Design one folding propeller blade for a six-rotor drone. Two of them make a propeller that turns anticlockwise, seen from above.

The blade swings on a fixed vertical bush, 11.94 mm in diameter, 27 mm from the motor's axis. Hub and top plate are 14.5 mm apart there. A 0.5 mm slip washer and a wave washer 1 mm high, both 18 mm across, take up part of that. The hub's central block begins 14.5 mm from the bush's axis, and the blade must fold by about 90° either way past it.

Each propeller lifts 29 N at about 3,700 rpm in hover and 108 N at the governed limit of 6,800. The next propeller's axis is 645 mm away, and the discs must stay 20 mm apart.

It flies in rain and damp from -10 to 40 °C. We need 900 a year of this hand, all closely alike for balance.

A twisted blade needed 900 times a year, each like the last, suits injection moulding. I use PA6-GF30 for its stiffness and strength when damp.

The tip is 271 mm from the pivot. That makes a 596 mm propeller and leaves 49 mm between discs. The pitch angle falls from 18.5° near the root to 7° at the tip, about 224 mm of advance over most of the outer blade. Sections are roughly a tenth of their chord thick, against flutter.

At 6,800 rpm the blade pulls with an estimated 2.7 kN. The eye is 28 mm wide and 13 high, with a boss round the bore and a rim round the loaded side. Between them a 6 mm web avoids a thick lump that would sink. Across the bore about 180 mm² remains, so 2,700 / 180 = 15 MPa. The bore's edge sees more, and needs a proof pull.

The eye's 14 mm radius clears the hub by 0.5 mm. The bore is reamed to 12 mm after moulding.

The part in CadQuery (millimetres):

```python
"""Blade CCW."""

import math
import cadquery as cq

EYE_R = 14
EYE_T = 6
EYE_BORE = 12
NECK_L = 14
EYE_H, EYE_BOSS_D, EYE_RIM, EYE_RIM_FALL, EYE_DRAFT, EYE_FILLET = 13, 18.4, 3.2, 3, 2, 0.5
BLADE_L, TIP_R, BLADE_SECTIONS = 271, 11, 34
BLADE_ROWS = [(NECK_L, EYE_R, -EYE_R, 0, EYE_T, EYE_T), (21, 15.5, -18, 5, 5.4, 3.4), (28, 17, -24, 10.5, 5, 1.5), (38, 17.5, -31, 16, 5, 1), (50, 17.5, -33, 18.5, 5, 0.9), (73, 17.5, -31.5, 18, 4.9, 0.9),
              (108, 17, -27.5, 15, 4.7, 0.9), (158, 15.5, -21.5, 11, 4, 0.9), (208, 13, -16, 8.5, 3, 0.9), (BLADE_L + 1, 9.5, -9.5, 7, 1.6, 0.9)]
PROFILE = [(0, 0), (0.1, 0.72), (0.3, 1), (0.66, 0.5), (1, 0)]  # share of the chord, and of the hump there
TONGUE_ROWS = [(NECK_L - 3, 10, 2.8, 0, 0), (22, 9, 3, 1, 5), (32, 7.5, 2.8, 2, 12), (42, 3, 1, 2.8, 16)]  # the rib that runs from the eye into the blade: half width, half height, rise, pitch


def aerofoil(along, lead, trail, pitch, thick, edge):
    """A flat-bottomed section with blunt edges."""
    slope, hump = math.tan(math.radians(pitch)), thick - edge
    stations = [(lead + (trail - lead) * share, rise) for share, rise in PROFILE]
    upper, lower = ([cq.Vector(along, y, y * slope + side * edge / 2 + part * hump * rise) for y, rise in stations] for side, part in ((1, 0.9), (-1, -0.1)))
    shares = [share for share, _ in PROFILE]
    return cq.Wire.assembleEdges([
        cq.Edge.makeSpline(upper, parameters=shares),
        cq.Edge.makeLine(upper[-1], lower[-1]),
        cq.Edge.makeSpline(lower, parameters=shares),
        cq.Edge.makeLine(lower[0], upper[0]),
    ])


def blade_row(along):
    """The blade's sizes at any distance from the pivot, on curves that pass through the rows and never overshoot them."""
    rates = [[(v - u) / (b[0] - a[0]) for u, v in zip(a, b)] for a, b in zip(BLADE_ROWS, BLADE_ROWS[1:])]
    slopes = [rates[0], *([2 * p * q / (p + q) if p * q > 0 else 0 for p, q in zip(a, b)] for a, b in zip(rates, rates[1:])), rates[-1]]
    k = max(sum(row[0] < along for row in BLADE_ROWS[:-1]) - 1, 0)
    h = BLADE_ROWS[k + 1][0] - BLADE_ROWS[k][0]
    t = (along - BLADE_ROWS[k][0]) / h
    return [(1 + 2 * t) * (1 - t) ** 2 * a + t * (1 - t) ** 2 * h * p + t * t * (3 - 2 * t) * b + t * t * (t - 1) * h * q for a, b, p, q in zip(BLADE_ROWS[k], BLADE_ROWS[k + 1], slopes[k], slopes[k + 1])]


BLADE_STATIONS = [blade_row(NECK_L + (BLADE_ROWS[-1][0] - NECK_L) * k / (BLADE_SECTIONS - 1)) for k in range(BLADE_SECTIONS)]


def blade_eye():
    """The rim goes round the loaded side like a strap, and runs out along the neck."""
    web, face = EYE_T / 2, EYE_H / 2
    inner = EYE_R - EYE_RIM
    rim = (
        cq.Workplane("XY", origin=(0, 0, web))
        .moveTo(NECK_L, EYE_R)
        .lineTo(0, EYE_R)
        .threePointArc((-EYE_R, 0), (0, -EYE_R))
        .lineTo(NECK_L, -EYE_R)
        .lineTo(NECK_L, -inner)
        .lineTo(0, -inner)
        .threePointArc((-inner, 0), (0, inner))
        .lineTo(NECK_L, inner)
        .close()
        .extrude(face - web, taper=EYE_DRAFT)
    )
    fall = (
        cq.Workplane("XZ")
        .polyline([(EYE_RIM_FALL, face), (NECK_L - 1, web), (NECK_L, web), (NECK_L, face)])
        .close()
        .extrude(EYE_R, both=True)
    )
    plate = (
        cq.Workplane("XY")
        .moveTo(NECK_L, EYE_R)
        .lineTo(0, EYE_R)
        .threePointArc((-EYE_R, 0), (0, -EYE_R))
        .lineTo(NECK_L, -EYE_R)
        .close()
        .extrude(web)
    )
    boss = cq.Workplane("XY", origin=(0, 0, web)).circle(EYE_BOSS_D / 2).extrude(face - web, taper=EYE_DRAFT)
    return (
        rim.cut(fall)
        .union(plate)
        .union(boss)
        .edges(cq.selectors.NearestToPointSelector((0, 0, web)))
        .fillet(EYE_FILLET)
        .mirror("XY", union=True)
    )


def blade_moulding():
    """The blade before its eye is bored."""
    blade = cq.Workplane(obj=cq.Solid.makeLoft([aerofoil(*row) for row in BLADE_STATIONS]))
    tip = (
        cq.Workplane("XY", origin=(BLADE_L - TIP_R, 0, 0))
        .moveTo(0, 2 * TIP_R)
        .lineTo(0, TIP_R)
        .threePointArc((TIP_R, 0), (0, -TIP_R))
        .lineTo(0, -2 * TIP_R)
        .lineTo(2 * TIP_R, -2 * TIP_R)
        .lineTo(2 * TIP_R, 2 * TIP_R)
        .close()
        .extrude(EYE_T, both=True)
    )
    tongue = cq.Solid.makeLoft([
        cq.Workplane("YZ", origin=(along, 0, rise)).ellipse(wide, high, pitch).val()
        for along, wide, high, rise, pitch in TONGUE_ROWS
    ])
    return blade.cut(tip).union(blade_eye()).union(cq.Workplane(obj=tongue))


result = blade_moulding().cut(cq.Workplane("XY").cylinder(EYE_H, EYE_BORE / 2))
```
